The body of a hand-launched motor glider joins wing, pusher motor and tail, and houses battery and radio. x runs aft from the nose, z up from the belly.

- Wing: two halves, one entering each side; underside z 115.5, x 298 to 495, 22 mm thick.
- Motor deck: through x 446, z 174.5, falling aft at 31 degrees. Down its slope: 2 mm screws at 34 and 47 mm, 14.1 mm each side; a 10 mm wire hole at 59 mm; cooling air.
- Tail seat: x 926 to 996, open from above z 64.
- 2 mm screws each side: x 119, 189, 262 at z 50; 282, 364, 410 at z 100.5; 940, 974 at z 59.
- Control rods leave the sides at x 872 to 915, z 56; a 14 mm camera drops out at x 62.
- Propeller tip: x 576, z 74.
- A 105 x 34 x 25 mm battery enters from above.
- A canopy closes the hatch, held at the rear by an 8 mm magnet at x 285.
- Cooling air enters by an 8 mm hole each side at x 76, z 51.5.
- Tail load 10 N at x 957.
- Lands on grass. 12,000 a year.

The body has to be long, hollow and light, and 12,000 a year pays for a large tool. Blow moulding in ABS gives pod, pylon and boom as one skin without a glued seam. The mould parts on the centre plane, so top and keel leave it with nearly 2 degrees of draft, the canopy's sill and the motor deck with 1.

The wall is 1 mm throughout, save in the narrow corners at the motor deck's rear end, where it is about 0.8. At a sharp outer edge a blown skin would thin below its 1 mm, so the outer edges of the canopy's sill and the motor deck have a radius of 1.5 mm. It runs out where they grow blunt toward the centre plane. At x 565 the boom is 46 mm wide and 39 deep. The tail's 10 N acts 392 mm behind it, which gives about 3 MPa. The boom's top is kept low there, so the propeller tip clears it by about 9 mm.

A blown shape is closed, so every opening is routed or drilled afterwards: the hatch, the wing section with 0.3 mm all round, the tail trough, the rod exits and a camera opening in the keel. The hatch is about 225 mm long and 75 wide and lets the battery in. A rounded bulge under the belly and a skid under the tail meet the grass. Each side of the pod has eight shallow flutes.

The part in build123d (millimetres):

```python
"""Fuselage."""

import math
from functools import cache
from build123d import *

DRAFT = math.tan(math.radians(1))
PLAY = 0.1  # added to the diameter of the magnet's hole
SCREW = 2
CLEAR = 2.2
LEFT, RIGHT = -1, 1
SIDE = Plane(origin=(0, 0, 0), x_dir=(1, 0, 0), z_dir=(0, -1, 0))  # side view: x, z; its own z is -y
WALL = 1  # kept even from nose to tail by programming the parison
HULL = [
    (0, 68, 70, 73, 2, 3, 3, 3, 2), (5, 65, 70, 77, 5, 8, 9, 8, 5), (14, 60, 70, 84, 8, 13, 16, 13, 9),
    (28, 53, 70, 93, 13, 18, 22, 19, 13), (57, 43, 70, 112, 21, 27, 31, 27, 21), (93, 34, 70, 131, 26, 32, 37, 33, 28),
    (130, 25, 70, 146, 30, 36, 41, 37, 32), (167, 18, 71, 157, 33, 39, 43, 41, 36), (204, 14, 72, 165, 35, 40, 44, 42, 40),
    (242, 13, 72, 169, 36, 41, 44, 43, 42), (280, 14, 72, 170, 36, 41, 43, 42, 42), (311, 15, 70, 170, 36, 39, 40, 40, 42),
    (358, 16, 64, 168, 34, 36, 37, 37, 40), (400, 18, 58, 167, 32, 34, 34, 35, 37), (442, 20, 52, 164, 29, 31, 31, 33, 33),
    (475, 21, 48, 158, 27, 28, 28, 28, 26), (503, 22.5, 46, 148, 25, 26, 26, 19, 15), (517, 23.2, 46, 128, 24.2, 25.2, 25.2, 14, 8),
    (521, 23.4, 46, 100, 24, 25, 25, 15, 7), (527, 23.6, 46, 81, 23.6, 24.6, 24.6, 19, 9), (541, 24.2, 46, 68, 23, 24, 24, 22, 15),
    (565, 25, 46, 64, 22, 23, 23, 23, 19), (650, 27, 46, 68, 20, 21, 21, 21, 19), (750, 29, 48, 70, 19, 20, 20, 20, 18),
    (868, 31, 51, 71, 18, 19, 19, 19, 19), (912, 32, 52, 70, 12, 13, 13, 13, 16), (960, 35, 53, 70, 10, 11, 11, 11, 15),
    (1004, 37, 54, 68, 8, 9, 9, 9, 13)]
NACELLE = [(360, 135, 148, 162, 14), (400, 125, 148, 168, 20), (442, 124, 152, 174, 22), (487, 128, 161, 183, 21), (510, 133, 166, 187, 19), (523, 142, 169, 188, 18), (533, 152, 170, 188, 17)]
BULGE = [(176, 21, 25, 30, 5), (202, 8, 22, 32, 14), (220, 2, 20, 32, 17), (238, 0, 20, 32, 18), (256, 3, 20, 32, 17), (272, 10, 22, 32, 14), (288, 20, 25, 30, 6)]
SKID = [(928, 38, 42, 46, 3), (948, 29, 39, 47, 5), (967, 24, 37, 47, 6), (985, 29, 39, 47, 5), (999, 41, 45, 49, 3)]
AERIAL_BOSS = [(606, 54, 58, 62, 4), (618, 50, 58, 69, 10), (628, 48, 58, 72, 12), (638, 50, 58, 69, 10), (650, 55, 59, 63, 4)]
SCOOP_Z = 51.5
INLET = 8
AIR_HOLE_X = 76
CAMERA_WAY = 21
CAMERA_WAY_X = (43, 80)
CAMERA_CORNER = 6
SILL = [(20, 92), (59, 102), (97, 110), (150, 116), (194, 119), (243, 119)]  # edge of the canopy, x and z
ARCH = [SILL[-1], (257, 141), (279, 158), (312, 174)]
SILL_NORMAL = Vector(-0.45, 0, 1)  # a step along it offsets sill and arch alike
HATCH = [(50, 12), (97, 24.5), (150, 32), (194, 36), (240, 37.5), (258, 32), (275, 25)]  # x, half-width
HATCH_CORNER = 7
SEAM_SLOPE = 31
SEAM = Plane((446, 0, 174.5)).rotated((0, SEAM_SLOPE, 0))  # deck under the motor fairing
LOUVRES, LOUVRE_PITCH, LOUVRE_RADIUS, LOUVRE_DEPTH = 8, 7, 3.5, 0.8  # flutes in the pod's sides
LOUVRE_Z, LOUVRE_FRONT, LOUVRE_RAKE, LOUVRE_REAR = 58, 427, 6.5, 505
ROD_WINDOW = ((872, 915), (46, 60.5), 2)  # x, z, corner radius
SEAT_X = (926, 996)
TROUGH_X, TROUGH_Z = (SEAT_X[0], HULL[-1][0] + 2), 64  # opening for the tail seat
MAGNET = (8, 2)
MAGNET_X = 285
FORMER_X = (119, 189, 262)
FORMER_SCREW_Z = 50
BATTERY_FLOOR = 58
UPPER_FORMER_X = 282
UPPER_SCREW_Z = 100.5
UNDERSIDE = 115.5
WING = [(5, 298, 495, UNDERSIDE, 22), (250, 298, 495, UNDERSIDE, 22), (480, 301, 494, UNDERSIDE, 21), (700, 311, 491, UNDERSIDE, 20), (865, 324, 488, UNDERSIDE, 18.5),
        (885, 328, 487.5, UNDERSIDE, 18), (910, 334, 487, 117.5, 17), (940, 350, 486, 123, 15), (970, 380, 484, 134, 12), (990, 420, 481, 146, 8), (1000, 456, 475, 151, 5)]
CREST = [(0, 0.28), (0.012, 0.44), (0.05, 0.66), (0.12, 0.85), (0.21, 0.97), (0.31, 1), (0.45, 0.94), (0.6, 0.78), (0.8, 0.44), (1, 0)]
EDGE = 2.5  # thickness of the foam at trailing edges
ROOT_GAP = 0.3
BOX_SCREW_X = (364, 410)
TAIL_SCREW_X = (940, 974)
TAIL_SCREW_Z = 59
MOUNT_SCREWS, WIRE_HOLE_U, WIRE_HOLE = [(u, v) for u in (34, 47) for v in (-14.1, 14.1)], 59, 10  # on the deck
DECK_VENTS = [(13, 12), (39, 18)]  # place along the deck, diameter
RIM_RADIUS, RIM_DEPTH = 1.5, 1.35  # outer edges of sill and deck: radius, and its centre's depth under both faces, which it meets at 26 degrees


def eased(rows, count, weight=1.0):
    """Sections at even steps, on curves that pass through the rows and never overshoot them."""
    steps = [math.hypot(b[0] - a[0], weight * max(abs(v - u) for u, v in zip(a[1:], b[1:]))) for a, b in zip(rows, rows[1:])]
    rates = [[(v - u) / h for u, v in zip(a, b)] for a, b, h in zip(rows, rows[1:], steps)]
    slopes = [rates[0], *([2 * p * q / (p + q) if p * q > 0 else 0 for p, q in zip(a, b)] for a, b in zip(rates, rates[1:])), rates[-1]]
    out = []
    for i in range(count):
        s, k = i * sum(steps) / (count - 1), 0
        while k < len(steps) - 1 and s > steps[k]:
            s, k = s - steps[k], k + 1
        t, h = s / steps[k], steps[k]
        out.append([(1 + 2 * t) * (1 - t) ** 2 * a + t * (1 - t) ** 2 * h * p + t * t * (3 - 2 * t) * b + t * t * (t - 1) * h * q
                    for a, b, p, q in zip(rows[k], rows[k + 1], slopes[k], slopes[k + 1])])
    return out


def both(right):
    return [right, right.mirror(Plane.XZ)]


def frame(x, keel, chine, top, bilge, flank, half, side, shoulder):
    """Poles of the two curves of a half section: keel to chine, chine to top. Both leave the centre plane with draft."""
    low, high = chine - keel, top - chine
    poles = [(0, keel), (0.55 * bilge, keel + DRAFT * bilge), (bilge, keel + 0.1 * low), (flank, keel + 0.6 * low), (half, chine),
             (side, chine + 0.45 * high), (shoulder, chine + 0.88 * high), (0.55 * shoulder, top - DRAFT * shoulder), (0, top)]
    return [Vector(x, y, z) for y, z in poles]


def inset(frames, wall, ends):
    """The frames of the room behind a wall; ends: how far its first and last frame move along x."""
    out, last = [], len(frames) - 1
    for i, f in enumerate(frames):
        ring = [Vector(f[1].X, -f[1].Y, f[1].Z), *f, Vector(f[7].X, -f[7].Y, f[7].Z)]
        out.append([])
        for j, p in enumerate(f):
            around = (p - ring[j]).normalized() + (ring[j + 2] - p).normalized()
            along = frames[min(i + 1, last)][j] - frames[max(i - 1, 0)][j]
            inward = along.cross(around).normalized() * (wall / (around.length / 2))
            if i in (0, last):
                inward += along * ((ends[i == last] - inward.X) / along.X)
            out[-1].append(p + inward)
    return out


def skin(frames, wall=0.0, ends=None):
    """A smooth body through frames, or with wall the room in it."""
    if wall:
        frames = inset(frames, wall, ends or (wall, -wall))
    halves = [Wire([Edge.make_bezier(*f[:5]), Edge.make_bezier(*f[4:])]) for f in frames]
    caps = [Face(Wire([e for half in both(halves[k]) for e in half.edges()])) for k in (0, -1)]
    return Solid(Shell([*(face for side in both(Shell.make_loft(halves)) for face in side.faces()), *caps]))


def blister(rows, wall=0.0, ends=None):
    return skin([frame(x, low, mid, top, 0.86 * w, w, w, w, 0.86 * w) for x, low, mid, top, w in eased(rows, 12)], wall, ends)


@cache
def hull(wall=0.0):
    return skin([frame(*r) for r in eased(HULL, 64, 2)], wall, (wall, 1))


@cache
def side_of(body, x, z):
    """Point and outward normal on a body's right side."""
    return max(body.find_intersection_points(Axis((x, 0, z), (0, 1, 0))), key=lambda hit: hit[0].Y)


def roofed(outline, normal):
    """A prism across the fuselage whose floor falls away from the centre plane, for draft."""
    return Solid.make_loft([outline.moved(Location(Vector(0, y, 0) - normal * (abs(y) * DRAFT))) for y in (-60, 0, 60)], ruled=True)


def sill_line():
    spots = lambda points: [Vector(x, 0, z) for x, z in points]
    above = Wire.make_polygon(spots([ARCH[-1], (ARCH[-1][0], 200), (SILL[0][0], 200), SILL[0]]), close=False)
    return Wire([Edge.make_spline(spots(SILL)), Edge.make_spline(spots(ARCH)), *above.edges()])


def over_sill(lift=0.0):
    return roofed(sill_line().moved(Location(SILL_NORMAL * lift)), SILL_NORMAL)


def over_seam(lift=0.0, span=(-12, 105), height=60):
    return roofed(Wire.make_polygon([SEAM.from_local_coords((u, 0, w + lift)) for u, w in ((span[0], 0), (span[1], 0), (span[1], height), (span[0], height))]), SEAM.z_dir)


def foil(y, nose, tail, floor, thick, grow=0.0):
    """A wing section, grown all round by grow."""
    nose, tail, floor, thick, edge = nose - grow, tail + grow, floor - grow, thick + 2 * grow, EDGE + 2 * grow
    spot = lambda u, h: Vector(nose + (tail - nose) * u, y, floor + thick * h + edge * (1 - h) * max(u - 0.31, 0) / 0.69)
    top = Edge.make_spline([spot(*p) for p in CREST], parameters=[u ** 0.5 for u, _ in CREST])
    chin = Edge.make_bezier(spot(*CREST[0]), spot(0.001, 0.08), spot(0.02, 0), spot(0.055, 0))
    heel = Vector(tail, y, floor)
    return Wire([top, Edge.make_line(top @ 1, heel), Edge.make_line(heel, chin @ 1), chin])


def block(x, y, z, taper=0.0):
    """A box between limits, which narrows by taper from the first z to the second."""
    less = abs(z[1] - z[0]) * math.tan(math.radians(taper))
    (x0, x1), (y0, y1) = sorted(x), sorted(y)
    if not taper:
        return Solid.make_box(x1 - x0, y1 - y0, abs(z[1] - z[0]), Plane((x0, y0, min(z))))
    ring = lambda d, h: Wire.make_polygon([(x0 + d, y0 + d, h), (x1 - d, y0 + d, h), (x1 - d, y1 - d, h), (x0 + d, y1 - d, h)])
    return Solid.make_loft([ring(0, z[0]), ring(less, z[1])], ruled=True)


def bore(seat, diameter, depth, start=0.0):
    """A round hole into the work under a screw's seat."""
    return Solid.make_cylinder(diameter / 2, depth - start, seat.offset(-depth))


def symmetric(half):
    return [*half, *((x, -y) for x, y in reversed(half))]


def flipped(seat, side):
    return Plane((seat.origin.X, side * seat.origin.Y, seat.origin.Z), z_dir=(seat.z_dir.X, side * seat.z_dir.Y, seat.z_dir.Z))


@cache
def square_seats(body, x, z):
    point, normal = side_of(body, x, z)
    return [flipped(Plane(point + normal * 0.01, z_dir=normal), side) for side in (LEFT, RIGHT)]


@cache
def level_seats(x, z):
    point, normal = side_of(hull(), x, z)
    lift = 0.95 * SCREW * math.hypot(normal.X, normal.Z) / normal.Y
    return [Plane((x, side * (point.Y + lift), z), z_dir=(0, side, 0)) for side in (LEFT, RIGHT)]


def former_seats(x):
    return square_seats(hull(), x, UPPER_SCREW_Z if x == UPPER_FORMER_X else FORMER_SCREW_Z)


def box_seats():
    return [seat for x in BOX_SCREW_X for seat in level_seats(x, UPPER_SCREW_Z)]


def tail_seats():
    return [seat for x in TAIL_SCREW_X for seat in level_seats(x, TAIL_SCREW_Z)]


def deck_seat(u, v, w=0.0):
    return Plane(SEAM.from_local_coords((u, v, w)), x_dir=SEAM.x_dir, z_dir=SEAM.z_dir)


@cache
def magnet_seat():
    arch = sill_line().edges().filter_by(GeomType.BSPLINE).sort_by(Axis.X)[-1]
    at = min((k / 200 for k in range(201)), key=lambda t: abs((arch @ t).X - MAGNET_X))
    normal = (arch % at).cross(Vector(0, 1, 0))
    return Plane(arch @ at, z_dir=normal * math.copysign(1, normal.Z))


@cache
def nacelle(wall=0.0):
    return blister(NACELLE, wall, (wall, 1))


def root_opening():
    """The wing's section with a gap all round, and a round end for the cutter; it lies in the centre plane."""
    top, heel, sole, chin = foil(0, *WING[0][1:], ROOT_GAP).edges()
    return Wire([top, Edge.make_three_point_arc(heel @ 0, heel @ 0.5 + Vector(heel.length / 2, 0, 0), heel @ 1), sole, chin])


def louvre(k, wall=0.0):
    """A round flute in the right side, which runs out at both ends."""
    front, rings = LOUVRE_FRONT + k * LOUVRE_RAKE, []
    for u in (-math.cos(math.pi * i / 8) for i in range(9)):
        point, normal = side_of(hull(), front + (LOUVRE_REAR - front) * (u + 1) / 2, LOUVRE_Z + k * LOUVRE_PITCH)
        out = Vector(0, normal.Y, normal.Z)
        centre = point + out.normalized() * (LOUVRE_RADIUS - LOUVRE_DEPTH * (1 - 1.3 * u ** 6))
        rings.append(Wire.make_circle(LOUVRE_RADIUS + wall / out.length, Plane(centre, x_dir=(0, 1, 0), z_dir=(1, 0, 0))))
    return Solid.make_loft(rings)


def rounding(body, spots, normal, beyond=0.0):
    """What the radius takes off a body's right edge. spots: the cut's line in the centre plane; beyond: how far the last section is carried on."""
    sections = []
    for spot in spots:
        low = spot - normal * (side_of(body, spot.X, spot.Z)[0].Y * DRAFT)
        corner, out = side_of(body, low.X, low.Z)
        way = normal + out
        centre = corner - way * (RIM_DEPTH / (1 + normal.dot(out)))
        arc = Edge.make_three_point_arc(centre + normal * RIM_RADIUS, centre + way.normalized() * RIM_RADIUS, centre + out * RIM_RADIUS)
        sections.append(Wire([arc, *Wire.make_polygon([arc @ 1, corner + way.normalized() * 2, arc @ 0], close=False).edges()]))
    if beyond:
        sections.append(sections[-1].moved(Location(out.cross(normal) * beyond)))
    return Solid.make_loft(sections)


def sill_rounding():
    rim, arch = (Edge.make_spline([Vector(x, 0, z) for x, z in points]) for points in (SILL, ARCH))
    lines = [rim @ (0.1 + 0.06 * i) for i in range(16)], [arch @ (0.1 * i) for i in range(9)]
    return [piece for line in lines for piece in both(rounding(hull(), line, SILL_NORMAL))]


def deck_rounding():
    """The deck's sides belong to the nacelle; at the rear they run into the hull."""
    line = [SEAM.from_local_coords((38.5 - 36.5 * math.cos(math.pi * i / 12), 0, 0)) for i in range(13)]
    return both(rounding(nacelle(), line, SEAM.z_dir, 6))


@cache
def fuselage_body(wall=0.0):
    """The blown shape, or with wall the room in it."""
    with BuildPart() as body:
        for piece, cuts in ((nacelle, deck_rounding), (hull, sill_rounding)):  # the hull comes second, and fills the deck's rear end
            add(piece(wall))
            if not wall:
                add(cuts(), mode=Mode.SUBTRACT)
        for rows in (BULGE, SKID, AERIAL_BOSS):
            add(blister(rows, wall))
        add(over_sill(-wall), mode=Mode.SUBTRACT)
        add(over_seam(-wall), mode=Mode.SUBTRACT)
        add([flute for k in range(LOUVRES) for flute in both(louvre(k, wall))], mode=Mode.SUBTRACT)
    return body.part


def hatch_outline(less=0.0):
    with BuildSketch() as outline:
        Polygon(*symmetric(HATCH)[::-1], align=None)
        fillet(outline.vertices(), HATCH_CORNER)
        if less:
            offset(amount=-less, kind=Kind.INTERSECTION)
    return outline.sketch.face()


def hatch_prism(less=0.0):
    return Solid.extrude(hatch_outline(less).moved(Location((0, 0, SILL[0][1]))), (0, 0, 90))


def camera_way():
    """The opening in the keel, seen from below."""
    with BuildSketch() as way:
        with Locations((sum(CAMERA_WAY_X) / 2, 0)):
            RectangleRounded(CAMERA_WAY_X[1] - CAMERA_WAY_X[0], CAMERA_WAY, CAMERA_CORNER)
    return way.sketch.face()


def shell_holes():
    """Seat, diameter and depth of each drilled hole."""
    holes = [(seat, CLEAR, 3) for seat in (*(s for x in (*FORMER_X, UPPER_FORMER_X) for s in former_seats(x)), *box_seats(), *tail_seats())]
    holes += [(deck_seat(u, v), CLEAR, 3) for u, v in MOUNT_SCREWS]
    holes += [(deck_seat(u, 0), diameter, 3) for u, diameter in (*DECK_VENTS, (WIRE_HOLE_U, WIRE_HOLE))]
    return holes + [(magnet_seat(), MAGNET[0] + PLAY, 3), *((seat, INLET, 3) for seat in square_seats(hull(), AIR_HOLE_X, SCOOP_Z))]


x, z, corner = ROD_WINDOW
with BuildSketch(SIDE) as rod_exit:
    with Locations((sum(x) / 2, sum(z) / 2)):
        RectangleRounded(x[1] - x[0], z[1] - z[0], corner)
with BuildPart() as shell:
    add(fuselage_body())
    add(fuselage_body(WALL), mode=Mode.SUBTRACT)
    add([hatch_prism(), block(TROUGH_X, (-20, 20), (TROUGH_Z, 80)), *(bore(seat, d, depth, -1) for seat, d, depth in shell_holes())], mode=Mode.SUBTRACT)
    for opening in (rod_exit.sketch, Face(root_opening())):
        extrude(opening, 50, both=True, mode=Mode.SUBTRACT)
    extrude(camera_way(), BATTERY_FLOOR, dir=(0, 0, 1), mode=Mode.SUBTRACT)

result = shell.part
```
